Between two of a sideboard's cupboard doors stands an upright that carries one door's hinges on its front. It fits between rails 434 mm apart, each with two 8 x 30 mm dowels 26 mm apart and a 4 mm screw on the centre line, slanted 15 degrees. From its centre, the hinge pins are 26 mm to the left and 145 mm up and down. Each hinge leaf reaches 35 mm from its pin and takes 3.5 mm screws that bite 14 mm, at 18.5 mm from the pin and, 10 mm above and below that, at 28 mm. Behind it a stop block is held by two 4 mm screws, 50 mm above and below centre, biting 12 mm. A child hanging on the open door pulls the upper hinge forward with 332 N and pushes the lower one back. Used indoors, 6,000 a year.

The hinge leaf ends 9 mm past the centre line, so a 50 mm width carries it with 16 mm to spare. A thickness of 18 mm takes the 14.5 mm hinge pilots without coming through the back.

The two hinge forces form a couple that the rails resist with 332 x 290 / 434 = 222 N at each end. Over the 72 mm from rail to pin this bends the upright by 16 N·m, about 6 MPa on 50 x 18 mm, which suits pine with upright grain.

Two dowels at each end stop it from twisting. One pocket screw at each end, driven from behind, draws the joint tight and leaves the front clean. The stop block's pilots sit 50 mm from mid-height, well away from those of the hinges.

It is sawn to one section with 1.5 mm rounded edges, bored in a jig and waxed grey.

The model, in FreeCAD:

```python
"""Right mullion."""

import math

import FreeCAD as App
import Part
from FreeCAD import Vector

T, EASE = 18, 1.5  # thickness of frame, doors, sides and shelf; radius of their long edges
UPRIGHT = 50
GAP = 2
DOOR_OPENING_H = 434
BLOCK_SCREWS = 100
LEAF_HOLES = ((18.5, 0), (28, -10), (28, 10))
HINGE_RISE = 145
DOWEL_D = 8
DOWEL_PITCH = 26
DOWEL_BORE = 16
SHORT_SCREW = 30
CLEAR_D, SINK_D, ACCESS_D, PILOT_D, DRILL_POINT = 4.5, 8, 10, 2.8, 118
HINGE_PILOT_D = 2.4
SMALL_PILOT = 14.5
POCKET_SLOPE, POCKET_BITE, POCKET_L = 15, 15, 56  # slanting screws draw the case's joints tight from behind and below
SHORT_PILOT = SHORT_SCREW - T + 0.5
BOTH = (-1, 1)


def pair(pitch, middle=0):
    return middle - pitch / 2, middle + pitch / 2


def pocket():
    """The bore for a slanting screw through the lower end, open to the rear."""
    point_h = (ACCESS_D - SINK_D) / 2 / math.tan(math.radians(DRILL_POINT / 2))
    sink_h = (SINK_D - CLEAR_D) / 2
    sink_z = POCKET_BITE - sink_h
    access_z = POCKET_BITE + point_h
    clearance = Part.makeCylinder(CLEAR_D / 2, sink_z + POCKET_BITE, Vector(0, 0, -POCKET_BITE))
    sink = Part.makeCone(CLEAR_D / 2, SINK_D / 2, sink_h, Vector(0, 0, sink_z))
    point = Part.makeCone(SINK_D / 2, ACCESS_D / 2, point_h, Vector(0, 0, POCKET_BITE))
    access = Part.makeCylinder(ACCESS_D / 2, POCKET_L - access_z, Vector(0, 0, access_z))
    bore = clearance.multiFuse([sink, point, access])
    bore.rotate(Vector(0, 0, 0), Vector(1, 0, 0), -POCKET_SLOPE)
    bore.translate(Vector(0, T / 2, -DOOR_OPENING_H / 2))
    return bore


def plain_mullion(height, thickness):
    mullion = Part.makeBox(UPRIGHT, thickness, height, Vector(-UPRIGHT / 2, 0, -height / 2))
    long_edges = [e for e in mullion.Edges if abs(e.tangentAt(e.FirstParameter).z) > 0.9]
    mullion = mullion.makeFillet(EASE, long_edges)
    dowels = [
        Part.makeCylinder(DOWEL_D / 2, DOWEL_BORE, Vector(x, T / 2, s * height / 2), Vector(0, 0, -s))
        for s in BOTH
        for x in pair(DOWEL_PITCH)
    ]
    return mullion.cut(dowels)


def make_left_mullion():
    block_pilots = [
        Part.makeCylinder(PILOT_D / 2, SHORT_PILOT, Vector(0, T, z), Vector(0, -1, 0))
        for z in pair(BLOCK_SCREWS)
    ]
    lower = pocket()
    upper = lower.rotated(Vector(0, 0, 0), Vector(0, 1, 0), 180)
    return plain_mullion(DOOR_OPENING_H, T).cut(block_pilots).cut(lower).cut(upper)


def hinge_pilots(x, hand, z=0):
    """Pilot holes for two leaves that reach toward hand from pins at x."""
    return [
        Part.makeCylinder(HINGE_PILOT_D / 2, SMALL_PILOT, Vector(x + hand * u, 0, h + v), Vector(0, 1, 0))
        for h in pair(2 * HINGE_RISE, z)
        for u, v in LEAF_HOLES
    ]


result = make_left_mullion().cut(hinge_pilots(-(UPRIGHT + GAP) / 2, 1))
Part.show(result)
```
